Eight suction cups, two ejectors and an air distributor need a common frame under a robot's wrist. A 60 mm stem meets it at the centre, with a 19.7 mm pilot and six M8 threads on a 42 mm circle. The cups have M16 × 1 studs and stand at x ±60 and ±175 mm, y ±90 mm. The ejectors, 100 × 40 mm, lie on top at x ±118 mm with M5 screws 42 mm to either side of their middles, and the distributor, 72 × 36 mm, at y 72 mm with M5 screws at x ±30 mm. Together the cups carry a carton of 74 kg, which pulls sideways with up to 840 N at its middle, about 300 mm below the frame. Whatever the frame weighs is lost to the payload. The place is dusty, and 300 are wanted each year.

Everything sits on one level, so a flat plate does, laser-cut from 6061-T6 to save weight. It measures 410 × 240 × 10 mm, and the 10 mm also gives the M16 × 1 studs their thread.

The weakest section runs beside the stem, where about 180 mm of width is left. The hanging load bends it with 32 N m and the sideways load with about 840 × 0.3 / 2 = 126 N m. 158,000 / (180 × 10² / 6) = 53 MPa, a fifth of the alloy's yield strength.

That allows five windows of 68 × 56 mm, which save 0.5 kg. The sixth place stays solid for the distributor. A 20 mm hole takes the stem's pilot, and the M8 screws pass up through 9 mm holes. The threads are drilled and tapped after cutting, and the edges that a hand meets are deburred.

CAD program (build123d, mm):

```python
"""Gripper plate. The stem's axis is x = y = 0, and z points up from the wrist's pitch axis, so the plate's top lies at z = -325."""

from dataclasses import dataclass
from functools import cache
from math import atan2, copysign, cos, pi, radians, sin, tan
from build123d import *

PITCH = {3: 0.5, 4: 0.7, 5: 0.8, 6: 1, 8: 1.25, 10: 1.5, 12: 1.75, 16: 2, 20: 2.5}  # ISO 261
CLEARANCE = {3: 3.4, 4: 4.5, 5: 5.5, 6: 6.6, 8: 9, 10: 11, 12: 13.5, 16: 17.5, 20: 22}  # ISO 273
CAP_HEAD = {3: (5.5, 2.5), 4: (7, 3), 5: (8.5, 4), 6: (10, 5), 8: (13, 6), 10: (16, 8), 12: (18, 10), 16: (24, 14), 20: (30, 17)}  # ISO 4762: head, key
CUT = Mode.SUBTRACT
ALONG = {"X": Vector(1, 0, 0), "Y": Vector(0, 1, 0), "Z": Vector(0, 0, 1)}
CENTRE = (0, 0)


def plane(axis, level):
    """The sketch plane square to an axis. Its coordinates are y, z for X; x, z for Y; x, y for Z."""
    return {"X": Plane.YZ.offset(level), "Y": Plane.XZ.offset(-level), "Z": Plane.XY.offset(level)}[axis]


def spot(axis, at, level):
    return plane(axis, level).from_local_coords((*at, 0))


def polar(radius, angle, at=CENTRE):
    return at[0] + radius * cos(radians(angle)), at[1] + radius * sin(radians(angle))


def circle_of(count, diameter, start=0, at=CENTRE):
    return [polar(diameter / 2, start + 360 * k / count, at) for k in range(count)]


def stand(axis, at, level, way=1, turn=0):
    """The place of a round part: its z along the axis (way -1: against it), its x at the angle turn."""
    return Location(Plane(spot(axis, at, level), spot(axis, polar(1, turn), 0), ALONG[axis] * way))


def oblong(u0, u1, v0, v1, radius=0):
    return [(u0, v0, radius), (u1, v0, radius), (u1, v1, radius), (u0, v1, radius)]


def outline(corners, inset=0):
    """A sketch through corners (u, v) or (u, v, radius), anticlockwise; inset moves all its sides inward."""
    points, runs = [Vector(*c[:2]) for c in corners], []
    for k, (corner, point) in enumerate(zip(corners, points)):
        come, go = (point - points[k - 1]).normalized(), (points[(k + 1) % len(points)] - point).normalized()
        bend = atan2(come.cross(go).Z, come.dot(go))
        inward = ALONG["Z"].cross(come + go).normalized()
        point += inward * (inset / cos(bend / 2))
        if len(corner) > 2 and corner[2]:
            radius = copysign(corner[2], bend) - inset
            leg = radius * tan(bend / 2)
            runs.append([point - come * leg, point + inward * (radius / cos(bend / 2) - radius), point + go * leg])
        else:
            runs.append([point])
    return joined(runs)


def joined(runs):
    edges = []
    for run, after in zip(runs, runs[1:] + runs[:1]):
        if len(run) == 3:
            edges.append(Edge.make_three_point_arc(*run))
        if (after[0] - run[-1]).length > 1e-6:
            edges.append(Edge.make_line(run[-1], after[0]))
    return Face(Wire(edges))


def prism(sketches, axis, start, end, mode=Mode.ADD):
    """Extrudes one sketch or several between two levels."""
    sketches = sketches if isinstance(sketches, list) else [sketches]
    extrude([plane(axis, start) * sketch for sketch in sketches], abs(end - start), ALONG[axis] * copysign(1, end - start), mode=mode)


def turned(profile, axis="Z", spots=(CENTRE,), mode=Mode.ADD):
    """Revolves corners (radius, level) or (radius, level, fillet) about the axis, at each spot."""
    half = Plane.XZ * outline(profile)
    add([stand(axis, at, 0, turn=90) * Solid.revolve(half, 360, Axis.Z) for at in spots], mode=mode)


@dataclass
class Holes:
    """A pattern of holes: drilled, reamed, flat (a counterbore), tapped (through) or blind (tapped, and drilled two pitches deeper)."""
    axis: str
    spots: list
    d: float
    mouth: float
    floor: float
    kind: str = "drilled"
    fine: float = 0

    @property
    def pitch(self):
        return self.fine or PITCH[self.d]

    @property
    def core(self):
        return round(self.d - self.pitch + 0.01, 1)

    @property
    def bottom(self):
        return self.floor + (copysign(2 * self.pitch, self.floor - self.mouth) if self.kind == "blind" else 0)

    @property
    def threads(self):
        return [{"male": False, "d": self.d, "pitch": self.pitch, "from": spot(self.axis, at, self.mouth), "to": spot(self.axis, at, self.floor)} for at in self.spots]

    def cut(self):
        run_out = [(self.core / 2, self.floor), (self.core / 2, self.bottom)] if self.kind == "blind" else []
        turned([(0, self.mouth), (self.d / 2, self.mouth), (self.d / 2, self.floor), *run_out, (0, self.bottom)], self.axis, self.spots, CUT)


@dataclass
class Bolts:
    """A pattern of ISO 4762 screws: their heads bear at the level seat, and the tapped piece begins at the level face."""
    name: str
    d: int
    length: int
    axis: str
    seat: float
    face: float
    spots: list

    @property
    def way(self):
        return copysign(1, self.face - self.seat)

    @property
    def copies(self):
        return copies(self.name, len(self.spots))

    def clear(self, mouth=None, floor=None):
        return Holes(self.axis, self.spots, CLEARANCE[self.d], self.seat if mouth is None else mouth, self.face if floor is None else floor)

    def sunk(self, mouth, d=None):
        return Holes(self.axis, self.spots, d or CAP_HEAD[self.d][0] + 1, mouth, self.seat, "flat")

    def faced(self):
        """Clearance holes through a cast flange, spot-faced 1 deep."""
        return self.sunk(self.seat - self.way * 1.5), self.clear()

    def tapped(self, through=None):
        if through is not None:
            return Holes(self.axis, self.spots, self.d, self.face, through, "tapped")
        return Holes(self.axis, self.spots, self.d, self.face, self.seat + self.way * (self.length + 2 * PITCH[self.d]), "blind")

    def placed(self, link):
        return [link * stand(self.axis, at, self.seat, -self.way) * make_cap_screw(self.d, self.length) for at in self.spots]


def machine(*features):
    for feature in features:
        feature.cut()


def copies(name, count):
    return [f"{name}-{k + 1}" for k in range(count)]


GRIPPER_Z, GRIPPER_T = -325, 10  # the gripper's frame is one windowed plate
GRIPPER_SCREWS = Bolts("Gripper plate screw", 8, 25, "Z", GRIPPER_Z - GRIPPER_T, GRIPPER_Z, circle_of(6, 42))
STEM_PILOT = 20
CUP_HOLES = Holes("Z", [(x, y) for x in (-175, -60, 60, 175) for y in (-90, 90)], 16, GRIPPER_Z - GRIPPER_T, GRIPPER_Z, "tapped", 1)
EJECTORS_X = (-118, 118)
EJECTOR_SCREWS = Bolts("Ejector screw", 5, 45, "Z", GRIPPER_Z + 36, GRIPPER_Z, [(mid + x, 0) for mid in EJECTORS_X for x in (-42, 42)])
DISTRIBUTOR_Y = 72
DISTRIBUTOR_H = 20
DISTRIBUTOR_SCREWS = Bolts("Distributor screw", 5, 30, "Z", GRIPPER_Z + DISTRIBUTOR_H, GRIPPER_Z, [(x, DISTRIBUTOR_Y) for x in (-30, 30)])
PLATE_THREADS = [CUP_HOLES, *(screws.tapped(GRIPPER_Z - GRIPPER_T) for screws in (EJECTOR_SCREWS, DISTRIBUTOR_SCREWS))]


def stepped(steps, bore=0, edge=0.5):
    """The profile of a shaft: its start, then (diameter, up to) for each step, with chamfered ends."""
    levels = [steps[0], *(level for _, level in steps[1:])]
    side = [(d / 2, z) for (d, end), start in zip(steps[1:], levels) for z in (start, end)]
    (r0, z0), (r1, z1) = side[0], side[-1]
    return [(bore / 2, z0), (r0 - edge, z0), (r0, z0 + edge), *side[1:-1], (r1, z1 - edge), (r1 - edge, z1), (bore / 2, z1)]


def hexagon(across):
    return outline(circle_of(6, across / cos(pi / 6)))


@cache
def make_cap_screw(d, length):
    head, key = CAP_HEAD[d]
    with BuildPart() as screw:
        turned(stepped([-length, (d, 0), (head, d)], edge=min(0.1 * d, 0.6)))
        prism(hexagon(key), "Z", 0.45 * d, d, CUT)
    return screw.part


with BuildPart() as plate:
    prism(outline(oblong(-205, 205, -120, 120, 15)), "Z", GRIPPER_Z - GRIPPER_T, GRIPPER_Z)
    prism([outline(oblong(x - 34, x + 34, y - 28, y + 28, 12)) for x in (*EJECTORS_X, 0) for y in (-72, 72) if (x, y) != (0, DISTRIBUTOR_Y)], "Z", GRIPPER_Z - GRIPPER_T, GRIPPER_Z, CUT)
    machine(Holes("Z", [CENTRE], STEM_PILOT, GRIPPER_Z, GRIPPER_Z - GRIPPER_T), GRIPPER_SCREWS.clear(), *PLATE_THREADS)

result = plate.part
```
